- Function: turns air pressure into a push on the tail of a gripper's jaw. Two work back to back in one bore.
- Bore: oval, 12.3 x 6.3, anodised and greased. Datum is its middle, halfway between the two pistons.
- Air enters at the datum through a 2.5 mm hole in the bore's side, and must get in even if the pistons touch.
- Jaw tail: steel, with a flat 3.0 wide. It crosses the bore's axis 7.3 from the datum when open and 9.2 when shut, and tilts from 8° to −1° meanwhile.
- Seal: a lip ring 2.3 long, made for a gap of 2.15 between bore and groove floor. It is stretched on from the air side.
- Load: 41 N at 6 bar. Only about 3 N brings the piston back.
- Surroundings: 60 °C, oil mist.
- Quantity: 3,000 a year.

With only 3 N to return it, the piston must slide easily, so it is acetal, which runs well on anodised aluminium. An oval with a groove is slow to machine whole, so it is moulded. Only the groove's floor is milled, to keep a parting line from crossing the seal's seat.

The land in front of the seal is 12.1 x 6.1 and 2.1 thick. It guides the piston with 0.2 of play and backs the seal. The flange behind is 12.0 x 6.0 and only 1.1 thick, since it just retains the seal. The groove is 2.6 wide, and its floor of 8.0 x 2.0 would carry even the whole 41 N at under 3 MPa.

The nose is a crown of 5 mm radius, 3 wide to match the tail's flat. At 8° of tilt the contact moves only 5 × sin 8° = 0.7 mm off the axis.

A boss on the back, 2 mm across and 0.4 high, keeps two touching pistons 0.8 apart at their flanges, so air can enter. The whole piston is 7.0 long.

The part in CadQuery (millimetres):

```python
"""Piston.

z runs along the stroke, from the boss's end at 0 to the crown; x runs along the oval, as the jaw's tail does.
With the jaw open, z = 0 lies 0.3 outside the bore's middle.
"""

import math

import cadquery as cq

BORE_L = 12.3
BORE_H = 6.3
PISTON_PLAY, FLANGE_PLAY, PISTON_CHAMFER = 0.2, 0.3, 0.3
BOSS_D, BOSS_H, FLANGE_T, GROOVE_W, LAND_T = 2, 0.4, 1.1, 2.6, 2.1
CROWN_R, CROWN_H, CROWN_W = 5, 0.8, 3
GROOVE_DEPTH = 2.15  # from the bore's wall
GROOVE_Z = BOSS_H + FLANGE_T
LAND_Z = GROOVE_Z + GROOVE_W
PISTON_L = LAND_Z + LAND_T + CROWN_H

flange = (
    cq.Workplane("XY")
    .workplane(offset=BOSS_H)
    .slot2D(BORE_L - FLANGE_PLAY, BORE_H - FLANGE_PLAY)
    .extrude(FLANGE_T)
    .faces("<Z")
    .edges()
    .chamfer(PISTON_CHAMFER)
)
groove = (
    cq.Workplane("XY")
    .workplane(offset=GROOVE_Z)
    .slot2D(BORE_L - 2 * GROOVE_DEPTH, BORE_H - 2 * GROOVE_DEPTH)
    .extrude(GROOVE_W)
)
land = (
    cq.Workplane("XY")
    .workplane(offset=LAND_Z)
    .slot2D(BORE_L - PISTON_PLAY, BORE_H - PISTON_PLAY)
    .extrude(LAND_T)
    .faces(">Z")
    .edges()
    .chamfer(PISTON_CHAMFER)
)

# the crown keeps the contact near the axis as the tail tilts
crown_x = math.sqrt(CROWN_R**2 - (CROWN_R - CROWN_H) ** 2)
crown = (
    cq.Workplane("XZ")
    .moveTo(-crown_x, PISTON_L - CROWN_H)
    .threePointArc((0, PISTON_L), (crown_x, PISTON_L - CROWN_H))
    .close()
    .extrude(CROWN_W / 2, both=True)
)

# the boss keeps the air inlet clear
boss = cq.Workplane("XY").circle(BOSS_D / 2).extrude(BOSS_H)

result = flange.union(groove).union(land).union(crown).union(boss)
```
